- Closes the left side of a robot's forearm over a belt drive. People see it and wipe it.
- Datum: wrist joint axis, x forward along the forearm, y left, z up.
- The forearm offers a flat seam at y 54, from x −192 to its rounded front end, which has a radius of 45 about the wrist axis there. Its skin is about 100 high and must continue flush.
- Eight M3 threads in the seam: x −23, z ±41; x −60, z ±41.5; x −114, z ±42; x −170, z ±39.
- Turning pulleys at x 0 and x −136.5 reach out to y 71.
- Round the wrist axis a gear's flange, 79 across, stands out to y 58, and its screw heads, 78 across in all, to y 62.
- No load beyond a push by hand. Indoors, IP40.
- 1,500 a year; it comes off for belt service.

A curved white shell at 1,500 a year pays for an injection mould, and ABS gives the colour without paint. The wall is 2.5, and 1.6 round the screw wells.

The flank stands at y 78, so its inside at 75.5 clears the pulleys by 4.5. It needs that when someone leans on it. Taken as a flat panel 84 wide with rigidly held edges, and with 3,300 N mm for the bending stiffness of 2.5 mm ABS, the flank gives 0.0072 × 100 × 84² / 3,300 = 1.5 under a push of 100 N at its middle. Its real edges yield, so it gives nearer 2. A flank at y 75 would leave 1.5 and rub on a turning pulley. At y 78 even 200 N, which bends it by 3 to 4, leaves it clear. Its corners are rounded a little more than the casting's outline, so that the wider skin still meets the casting at the seam within 0.2. The sides lean 1.5° so that the shell leaves the mould along y. At the rear end a 0.6 gap to the casting takes up the casting's tolerance and keeps out a 1 mm wire.

The eight screws sit at the bottom of wells 6.2 across, on floors 2.5 thick, so their 5.5 mm heads lie below the skin. Each well runs out through the nearby edge of the cover. That leaves no thin sliver of plastic between well and edge, and the well still draws in the same direction as the shell.

The part in build123d (millimetres):

```python
"""Forearm cover left."""

import math
from bisect import bisect
from functools import cache
from itertools import accumulate
from typing import NamedTuple
from build123d import *

FOREARM = 430
SPLIT_X = 200  # from the elbow joint to the gap where the forearm rolls
DRAFT = math.tan(math.radians(1.5))
COVER_WALL = 2.5
SEAM = 0.6  # gap between a cover and a face that stays as cast
LEAD_IN = 0.5  # chamfer on bores, spigots and shaft ends
PITCH = {3: 0.5, 4: 0.7, 5: 0.8, 6: 1, 8: 1.25}
CLEAR = {3: 3.4, 4: 4.5, 5: 5.5, 6: 6.6, 8: 9}
X = Vector(1, 0, 0)
Y = Vector(0, 1, 0)
LEFT, RIGHT = 1, -1


class Holes(NamedTuple):
    """Like holes that enter the metal at points, against way. A counterbore (diameter, height) stands on each point."""
    points: list
    way: Vector
    d: float
    depth: float
    kind: str = "drill"  # or "tap", "ream"
    through: bool = False
    counterbore: tuple = ()


class Bore(NamedTuple):
    """A machined round pocket whose mouth lies at a point and looks along way; a seat is H7 and has a lead-in."""
    at: Vector
    way: Vector
    d: float
    depth: float
    seat: bool = True
    start: float = 0  # diameter that is open already


def frame(origin, way, x=None):
    """A place whose z axis points along way."""
    return Location(Plane(origin, x_dir=x or (Y if abs(way.X) > 0.9 else X), z_dir=way))


def at_y(y, places):
    return [Vector(x, y, z) for x, z in places]


ELBOW_R = 70
ELBOW_HALF = 54.5
ELBOW = [(0, ELBOW_HALF, ELBOW_HALF, -ELBOW_R, ELBOW_R, 9), (20, ELBOW_HALF, ELBOW_HALF, -68, 72, 8.5), (40, ELBOW_HALF, ELBOW_HALF, -60, 73, 8),
         (60, ELBOW_HALF, ELBOW_HALF, -49, 73, 7), (85, ELBOW_HALF, ELBOW_HALF, -43, 73, 6), (125, ELBOW_HALF, ELBOW_HALF, -41, 73, 4.5),
         (165, 54, 54, -37, 73, 2.7), (SPLIT_X + 6, 53, 53, -33, 73, 2)]
ROLL_GAP = 1
TINE_R = 47
NECK_X = SPLIT_X + ROLL_GAP - FOREARM
# x, right and left half width, z from, z to, fullness. The left flank clears the pulleys by 4.5; its fullness keeps the seam flush with the casting
FORE = [(NECK_X - 6, 53, 53, -53, 53, 2), (-215, 53, 57, -53, 53, 2.2), (-195, 53, 66, -53, 53, 2.8), (-175, 54, 72, -52, 52, 3.6),
        (-158, 61, 77.5, -51, 51, 4.3), (-142, 73, 78, -50, 50, 5.4), (-122, 78, 78, -50, 50, 6.5), (-60, 78, 78, -49, 49, 6.5),
        (0, 78, 78, -TINE_R, TINE_R, 6.5)]
FORE_SEAM = {LEFT: (54, -192), RIGHT: (58, -150)}  # y of the seam, x where the cover begins
FORE_SCREWS = {LEFT: [(-23, 41), (-60, 41.5), (-114, 42), (-170, 39)], RIGHT: [(14, 38.5), (-37, 41), (-88, 42), (-138, 41)]}  # and the same below
FORE_TAPS = {hand: Holes(at_y(hand * FORE_SEAM[hand][0], [(x, z * s) for x, z in FORE_SCREWS[hand] for s in (1, -1)]), Y * hand, 3, 6, "tap")
             for hand in (LEFT, RIGHT)}
WRIST_R = 49
NOSE_X = 56
WRIST = [(0, 41.5, 41.5, -WRIST_R, WRIST_R, 6), (18, 41.5, 41.5, -48, 48, 4.8), (38, 39.5, 39.5, -43, 43, 3),
         (NOSE_X + 5, 36.3, 36.3, -35.5, 35.5, 2)]
COVER_WELL = (6.2, 9.4, 2.5)
WELL_DRAFT, WIDE_WELL = math.tan(math.radians(1)), 12


def belt_line(circles, inset=0.0):
    """The closed line that runs round the circles, moved inward by inset."""
    circles = [(Vector(x, y), r - inset) for x, y, r in circles]
    runs = []
    for (a, ra), (b, rb) in zip(circles, circles[1:] + circles[:1]):
        out = (b - a).normalized().rotate(Axis.Z, -math.degrees(math.acos((ra - rb) / (b - a).length)))
        runs.append((a + out * ra, b + out * rb))
    edges = []
    for (p, q), (following, _) in zip(runs, runs[1:] + runs[:1]):
        edges += [Edge.make_line(p, q), Edge.make_tangent_arc(q, (q - p).normalized(), following)]
    return Wire(edges)


def rounded_polygon(points):
    """A face through corners (u, v) or (u, v, radius)."""
    with BuildSketch() as sketch:
        Polygon(*[c[:2] for c in points], align=None)
        for c in points:
            if len(c) > 2:
                fillet(sketch.vertices().sort_by_distance((c[0], c[1], 0))[0], c[2])
    return sketch.face()


def block(x0, x1, y0, y1, z0, z1):
    return Solid.make_box(abs(x1 - x0), abs(y1 - y0), abs(z1 - z0), Plane((min(x0, x1), min(y0, y1), min(z0, z1))))


def turned(profile, place=Location()):
    """A profile (radius, z) or (radius, z, fillet) revolved about z."""
    return place * Solid.revolve(Plane.XZ * rounded_polygon(profile), 360, Axis.Z)


def drill_depth(holes):
    """A blind thread is drilled three pitches deeper than it is tapped."""
    return holes.depth + (3 * PITCH[holes.d] if holes.kind == "tap" and not holes.through else 0)


def cutter(feature):
    """The room that a bore, or one hole of a pattern, leaves."""
    r, deep = feature.d / 2, feature.depth
    if isinstance(feature, Bore):
        mouth = [(r + LEAD_IN, 0.5), (r + LEAD_IN, 0), (r, -LEAD_IN)] if feature.seat else [(r, 0.5)]
        return turned([(0, 0.5), *mouth, (r, -deep), (0, -deep)])
    wide, high = feature.counterbore or (0, 0)
    mouth = [(0, high + 0.5), (wide / 2, high + 0.5), (wide / 2, 0), (r, 0)] if wide else [(0, 0.5), (r, 0.5)]
    if feature.kind == "tap" and not feature.through:
        core = r - PITCH[feature.d] / 2
        return turned([*mouth, (r, -deep), (core, -deep), (core, -drill_depth(feature)), (0, -drill_depth(feature))])
    deep += 0.5 * feature.through
    return turned([*mouth, (r, -deep), (0, -deep)])


def machine(*features):
    """Cuts bores and hole patterns into the part that is being built."""
    for feature in features:
        with Locations(*[frame(p, feature.way) for p in ([feature.at] if isinstance(feature, Bore) else feature.points)]):
            add(cutter(feature), mode=Mode.SUBTRACT)


def quarter(x, half, z0, z1, full, hand, up):
    """A quarter of a link's outline across x. It leans in by the draft from the middle plane."""
    mid, high, lean = (z0 + z1) / 2, (z1 - z0) / 2, DRAFT * half
    turns = [k * math.pi / 400 for k in range(200)]
    fine = [Vector(half * (r := math.sin(t) ** (2 / full)), (high - lean * r) * math.cos(t) ** (2 / full)) for t in turns] + [Vector(half, 0)]
    run = [0, *accumulate((b - a).length for a, b in zip(fine, fine[1:]))]
    spots = [(bisect(run, s := run[-1] * k / 9) - 1, s) for k in range(1, 9)]
    points = [fine[0], *(fine[i] + (fine[i + 1] - fine[i]) * ((s - run[i]) / (run[i + 1] - run[i])) for i, s in spots), fine[-1]]
    ways = [Vector(half, -lean).normalized() * (run[-1] / 9), Vector(0, -run[-1] / 9)]
    turn = hand * up
    return Edge.make_spline([Vector(x, hand * p.X, mid + up * p.Y) for p in points[::turn]],
                            [Vector(0, hand * w.X, up * w.Y) * turn for w in ways[::turn]],
                            parameters=list(range(10)), scale=False)


def even(rows, step=10):
    """Rows at even steps of x, on curves that pass through the given ones and never overshoot them."""
    gaps = [b[0] - a[0] for a, b in zip(rows, rows[1:])]
    rates = [[(v - u) / h for u, v in zip(a, b)] for a, b, h in zip(rows, rows[1:], gaps)]
    slopes = [rates[0], *([2 * p * q / (p + q) if p * q > 0 else 0 for p, q in zip(a, b)] for a, b in zip(rates, rates[1:])), rates[-1]]
    count, out = round(sum(gaps) / step), []
    for i in range(count + 1):
        x = rows[0][0] + i * sum(gaps) / count
        k = min(bisect([r[0] for r in rows], x), len(gaps)) - 1
        t, h = (x - rows[k][0]) / gaps[k], gaps[k]
        out.append([(1 + 2 * t) * (1 - t) ** 2 * a + t * (1 - t) ** 2 * h * p + t * t * (3 - 2 * t) * b + t * t * (t - 1) * h * q
                    for a, b, p, q in zip(rows[k], rows[k + 1], slopes[k], slopes[k + 1])])
    return out


@cache
def limb(name, wall=0.0):
    """A link lofted along x through its rows, closed at x = 0 by a drum about the y axis. With wall: the room inside."""
    rows = even({"elbow": ELBOW, "forearm": FORE, "wrist": WRIST}[name])
    near = [(rows[max(k - 1, 0)], rows[min(k + 1, len(rows) - 1)]) for k in range(len(rows))]
    thick = [[wall * math.hypot(1, (b[i] - a[i]) / (b[0] - a[0]) if abs(r[0]) > 1 else 0) for i in (1, 2, 3, 4)] for r, (a, b) in zip(rows, near)]
    sections = [[quarter(r[0], r[2] - t[1] if hand == LEFT else r[1] - t[0], r[3] + t[2], r[4] - t[3], r[5], hand, up)
                 for hand, up in ((RIGHT, 1), (LEFT, 1), (LEFT, -1), (RIGHT, -1))] for r, t in zip(rows, thick)]
    (right, left, *_), way = (sections[-1], 1) if name == "forearm" else (sections[0], -1)
    drum = Solid.revolve(Face(Wire([right, left, Edge.make_line(left @ 1, right @ 0)])), 180, Axis((0, 0, 0), (0, way, 0)))
    return Solid.make_loft([Wire(s) for s in sections]).fuse(drum, glue=True, tol=1e-4).solid()


def fore_cover_zone(hand, lift=0.0, gap=0.0):
    """What a cover of the forearm takes of the skin."""
    y, x = FORE_SEAM[hand]
    return block(x + gap, 99, hand * (y + lift), hand * 130, -99, 99)


class Moulding(NamedTuple):
    """A moulded shell: its outside as if it were solid, the room in it, and the space that the cavity half of its mould fills."""
    outside: Part
    room: Part
    zone: Part


def well(at, way, d, low, outward=None):
    """A drafted post from low above a point, out through a cover; with outward it runs on to the cover's edge."""
    if not outward:
        return turned([(0, low), (d / 2, low), (d / 2 + 30 * WELL_DRAFT, low + 30), (0, low + 30)], frame(at, way))
    plane = Plane(at + way * low, x_dir=outward, z_dir=way)
    return Solid.make_loft([plane.offset(h) * belt_line([(0, 0, d / 2), (20, 0, d / 2)], -h * WELL_DRAFT) for h in (0, 30)], True)


def shell_with_wells(skin, room, zone, screws, size, wide=None):
    """A cover: the skin within its zone, with a sunk seat at each screw (point, way, outward). The seat at the point wide is a larger one."""
    bore, boss, floor = size
    bores = [WIDE_WELL if p == wide else bore for p, _, _ in screws]
    bosses = [well(p, way, d + boss - bore, 0, out) for d, (p, way, out) in zip(bores, screws)]
    outside = (skin & zone).fuse(*(b & skin for b, (_, _, out) in zip(bosses, screws) if out is None))
    wells = [well(p, way, d, floor, out) for d, (p, way, out) in zip(bores, screws)]
    return Moulding(outside.cut(*wells), room.cut(*bosses), zone.fuse(*(w for w, (_, _, out) in zip(wells, screws) if out is None)))


def mould_shell(moulding, patterns, size, clear=CLEAR):
    """Adds a cover with its screw holes to the part that is being built."""
    add(moulding.outside)
    add(moulding.room, mode=Mode.SUBTRACT)
    machine(*(Holes([p + h.way * size[2] for p in h.points], h.way, clear[h.d], size[2], through=True) for h in patterns))


def away_from(p, a, b):
    """The way across y from the line a-b to a point."""
    run = (b - a).normalized()
    off = p - a - run * min(max((p - a).dot(run), 0), (b - a).length)
    return Vector(off.X, 0, off.Z).normalized()


@cache
def forearm_cover(hand):
    screws = [(p, Y * hand, away_from(p, X * NECK_X, X * 0)) for p in FORE_TAPS[hand].points]
    return shell_with_wells(limb("forearm"), limb("forearm", COVER_WALL), fore_cover_zone(hand, 0, SEAM), screws, COVER_WELL)


hand = LEFT

with BuildPart() as cover:
    mould_shell(forearm_cover(hand), [FORE_TAPS[hand]], COVER_WELL)

result = cover.part
```
